A surgical robot's arm stands on a column inside its cart. The column joins the base plate to the plate under the arm.

- Distance between the two plates: 690 mm.
- Load: at most 46 kg at 946 mm from the axis, in any direction. Sway at that reach should stay under 0.3 mm.
- Near the bottom it passes through a 138 mm square opening in 60 mm of ballast, with access for joining it to the base.
- Under the top plate, 16 mm screw heads stand 76.4 mm from the axis both ways. A cable opening begins 63 mm behind the axis.
- Two deck rails are fixed to opposite sides, 621 mm above the base plate, each with two M8 screws 70 mm apart.
- An M4 earth screw is needed on the rear, within reach of the service hatch.
- Indoors, painted; 100 a year.

Stiffness decides this part. The load gives 46 x 9.81 x 0.946 = 427 N m. On a 120 mm square tube with 8 mm walls, that is a stress of only about 4 MPa. The top tilts by 427,000 x 690 / (210,000 x 7.0 million) = 0.0002 rad, which is 0.19 mm at 946 mm. An 80 mm tube with 5 mm walls would give about 1 mm.

The section can't grow much. Its rear face is 60 mm from the axis, and the cable opening starts at 63 mm. In the ballast, 9 mm remains on each side, enough room for a 6 mm fillet weld to the base plate. No torch reaches down a slot that narrow and 60 mm deep, so the column is welded to the base first and the ballast is lowered over it, before the top plate goes on.

Square tube in S235 is a stock section that only needs sawing to length, drilling and welding. Its flat sides also seat the rails directly. The 8 mm wall is thick enough to tap M8, so the four rail screws need no nuts inside a closed tube. One M4 hole for the earth wire sits in the rear face, 605 mm up. Paint there could insulate the frame's protective earth, so a plug in the thread and a 12 mm masking disc round it keep the steel bare under the terminal. Once the screw is tight, a little grease over the terminal keeps rust off the bare rim.

The model, in build123d:

```python
"""Post. z is measured from the floor: the base plate's top is at z = 185. The rear is +y."""

from build123d import *

BASE_Z = 900  # mounting face above the floor
DECK_TOP = 842
DECK_WALL = 4
BASE_LEVEL = 165
PLATE = 20
POST = 120
POST_WALL = 8
ARM_PLATE = 25
RAIL = (40, 40, 3)
BATTEN = 12
ALONG_Y = Plane(origin=(0, 0, 0), x_dir=(-1, 0, 0), z_dir=(0, 1, 0)).location


def radial(radius, angles, z):
    return [Rot(0, 0, angle) * Pos(radius, 0, z) * Rot(0, 90, 0) for angle in angles]


def half_section(corners):
    """A sketch through corners (radius, z); a third number chamfers that corner."""
    points = []
    for before, corner, after in zip([corners[-1], *corners], corners, [*corners[1:], corners[0]]):
        here = Vector(corner[:2])
        points += [here + (Vector(other[:2]) - here).normalized() * corner[2] for other in (before, after)] if corner[2:] else [here]
    return Plane.XZ * Face(Wire.make_polygon(points))


def turned(*corners, at=(Pos(),), mode=Mode.ADD):
    """Revolves a half section about Z, once at each place."""
    body = revolve(half_section(corners), Axis.Z, mode=Mode.PRIVATE)
    with Locations(*at):
        add(body, mode=mode)


def ring(inner, outer, z0, z1, **words):
    turned((inner, z0), (outer, z0), (outer, z1), (inner, z1), **words)


def drilled(places, diameter, depth):
    ring(0, diameter / 2, -depth, 0, at=places, mode=Mode.SUBTRACT)


FRAME_EARTH = Pos(32, POST / 2, 790) * ALONG_Y
RAIL_Z = DECK_TOP - DECK_WALL - BATTEN - RAIL[1] / 2
RAIL_BOLTS = (-35, 35)

# Welded to the base plate with a 6 mm fillet all round, before the ballast is lowered over it
with BuildPart() as post:
    with BuildSketch(Plane.XY.offset(BASE_LEVEL + PLATE)):
        RectangleRounded(POST, POST, 2 * POST_WALL)
        RectangleRounded(POST - 2 * POST_WALL, POST - 2 * POST_WALL, POST_WALL, mode=Mode.SUBTRACT)
    extrude(amount=BASE_Z - ARM_PLATE - BASE_LEVEL - PLATE)
    drilled([side * Pos(0, y) for side in radial(POST / 2, (0, 180), RAIL_Z) for y in RAIL_BOLTS], 8, POST_WALL)
    drilled([FRAME_EARTH], 4, POST_WALL)  # M4; no paint in the thread or on a 12 mm circle round it

result = post.part
```
